- The palm of a robot claw: it carries the claw's servo and both geared jaws, and joins them to the wrist.
- Datum: the upper face, midway between the jaw pivots; y points to the fingertips.
- Driven jaw: on the servo's horn at (-13.75, 0). The horn's disc is 20 mm across and reaches 0.5 mm below the datum face; its hub is 9 mm across and reaches 3.5 mm below.
- Idle jaw: on a self-clinching M4 stud at (13.75, 0).
- The gears allow 0.2 mm of error in centre distance.
- The servo hangs below on four spacers with M3 threads, at x = -27.5 and 21, y = ±5.
- Wrist: two tabs below, M3 screws at (±20, -19).
- Room: ahead of and beside each pivot, the fingers sweep past at a radius of 20 mm.
- The servo stalls at 2.1 N m.
- 1,000 a year.

The gears' centre distance matters most here. It runs from the stud's hole to the servo, which is located by its spacers' holes. I drill those five in one jig after laser cutting: 4 mm for the stud, and a close 3.1 mm for the spacers' M3 screws.

The horn reaches below the upper face, so it turns in a 21 mm hole with 0.5 mm of air all round. That keeps both jaws low over the plate.

The outline stays inside the fingers' sweep. The front corners are less than 19 mm from their pivots, and the side corners at x = ±31 less than 20 mm. Behind the pivots nothing sweeps past, and the plate runs back to y = -23 to cover the wrist's two screws.

Flat 2 mm 5052 is light, which counts at the end of an arm, and thick enough for the clinched stud. There are also three small spare holes.

CAD program (FreeCAD, mm):

```python
"""Claw plate. z = 0 is its underside; the datum, its upper face, lies at z = 2."""

import math

import FreeCAD as App
import Part
from FreeCAD import Vector

M4 = 4
M3_CLEAR = 3.2
SHAFT_OFFSET = 10.5  # from the middle of the case
EAR_PITCH = (48.5, 10)  # standard servo mounting pattern
SHEET = 2
MODULE = 2.5
TEETH = 11
JAW_X = MODULE * TEETH / 2
PALM_HALF = [(7, 17.5, 3), (12, 14.5, 3), (21, 13, 3), (31, 7, 2), (31, -9, 3), (25.5, -16.5, 3), (25.5, -23, 2),
             (12.5, -23, 2), (12.5, -14.5, 2.5)]  # x, y, corner radius
PALM_SCREW, PALM_HORN_HOLE = (20, -19), 21
PALM_SPARE_HOLES = {3: [(-4.5, 14), (4.5, 14)], 2.5: [(-26, -11)]}
SPACER_HOLE = 3.1


def rounded_outline(corners):
    """A face through (x, y, corner radius)."""
    points = [Vector(x, y, 0) for x, y, r in corners]
    arcs = []
    for i, (x, y, r) in enumerate(corners):
        p = points[i]
        a = (points[i - 1] - p).normalize()
        b = (points[(i + 1) % len(points)] - p).normalize()
        half_angle = a.getAngle(b) / 2
        setback = r / math.tan(half_angle)
        middle = p + (a + b).normalize() * (r / math.sin(half_angle) - r)
        arcs.append((p + a * setback, middle, p + b * setback))
    edges = []
    for i, (start, middle, end) in enumerate(arcs):
        edges.append(Part.LineSegment(arcs[i - 1][2], start).toShape())
        edges.append(Part.Arc(start, middle, end).toShape())
    return Part.Face(Part.Wire(edges))


def both_sides(half):
    return half + [(-x, y, r) for x, y, r in reversed(half)]


def hole(d, x, y):
    return Part.makeCylinder(d / 2, SHEET + 2, Vector(x, y, -1))


EAR_HOLES = [(SHAFT_OFFSET + i * EAR_PITCH[0] / 2, j * EAR_PITCH[1] / 2) for i in (-1, 1) for j in (-1, 1)]
CLAW_EARS = [(x - JAW_X, y) for x, y in EAR_HOLES]
PALM_SCREWS = [(i * PALM_SCREW[0], PALM_SCREW[1]) for i in (-1, 1)]

plate = rounded_outline(both_sides(PALM_HALF)).extrude(Vector(0, 0, SHEET))

holes = [
    hole(PALM_HORN_HOLE, -JAW_X, 0),  # the horn turns in this hole
    hole(M4, JAW_X, 0),  # for the jaw's self-clinching M4 stud
]
holes += [hole(SPACER_HOLE, x, y) for x, y in CLAW_EARS]
holes += [hole(M3_CLEAR, x, y) for x, y in PALM_SCREWS]
for d, places in PALM_SPARE_HOLES.items():
    holes += [hole(d, x, y) for x, y in places]

result = plate.cut(holes)
Part.show(result)
```
